A small driverless robot carries its battery ahead of the drive axle. This part balances it from behind. Positions are from the floor under the middle of the axle: x right, y forward, z up.

- Moment about the axle: at least 12.5 N m, acting rearward.
- It hangs under a steel shelf 4 mm thick, whose underside is at z = 101. The shelf has two 9 mm holes at x = ±60, y = −205, reached from above.
- Room: y from −270 to −144, and z down to 28.
- Two castors swivel about x = ±152, y = −206 and sweep a radius of 58 mm.
- It rides close to the floor, in dust and some oil.
- 50 a year.

The castors leave x = ±94 at their own y. Filling that whole room with aluminium would give only about 9.5 N m, so I use steel.

A block of 176 × 100 × 50 mm weighs 6.9 kg. With its centre 205 mm behind the axle it gives 6.9 × 9.81 × 0.205 = 13.9 N m. It clears each castor's sweep by 6 mm, and its underside stays 51 mm above the floor.

100 × 50 is a flat bar section, so the part is one saw cut to length, plus two M8 threads 20 mm deep in the top face. Screws come down through the shelf, and nobody has to hold a nut underneath. The threads lie on the block's centreline in y, so it hangs level. Tumbling takes off the saw's burrs, and powder coating keeps rust away; the threads are masked.

CAD program (CadQuery, mm):

```python
"""Counterweight. Balances the battery about the drive axle."""

import cadquery as cq

FRAME_T = 4
SHELF_Z = 105
WEIGHT_X, WEIGHT_Y, WEIGHT_H = 88, (-255, -155), 50
WEIGHT_SCREWS = [(x, sum(WEIGHT_Y) / 2) for x in (-60, 60)]
PITCH = {3: 0.5, 4: 0.7, 5: 0.8, 6: 1, 8: 1.25, 10: 1.5, 12: 1.75, 16: 2, 20: 2.5}


def tapped(body, points, m, depth):
    """Blind tapped holes: the thread, and the core drilled two pitches further."""
    return (
        body.pushPoints(points)
        .hole(m, depth)
        .pushPoints(points)
        .hole(round(m - PITCH[m], 1), depth + 2 * PITCH[m])
    )


top = SHELF_Z - FRAME_T
part = (
    cq.Workplane("XY", origin=(0, 0, top))
    .moveTo(0, sum(WEIGHT_Y) / 2)
    .rect(2 * WEIGHT_X, WEIGHT_Y[1] - WEIGHT_Y[0])
    .extrude(-WEIGHT_H)
)

result = tapped(part, WEIGHT_SCREWS, 8, 20)
```
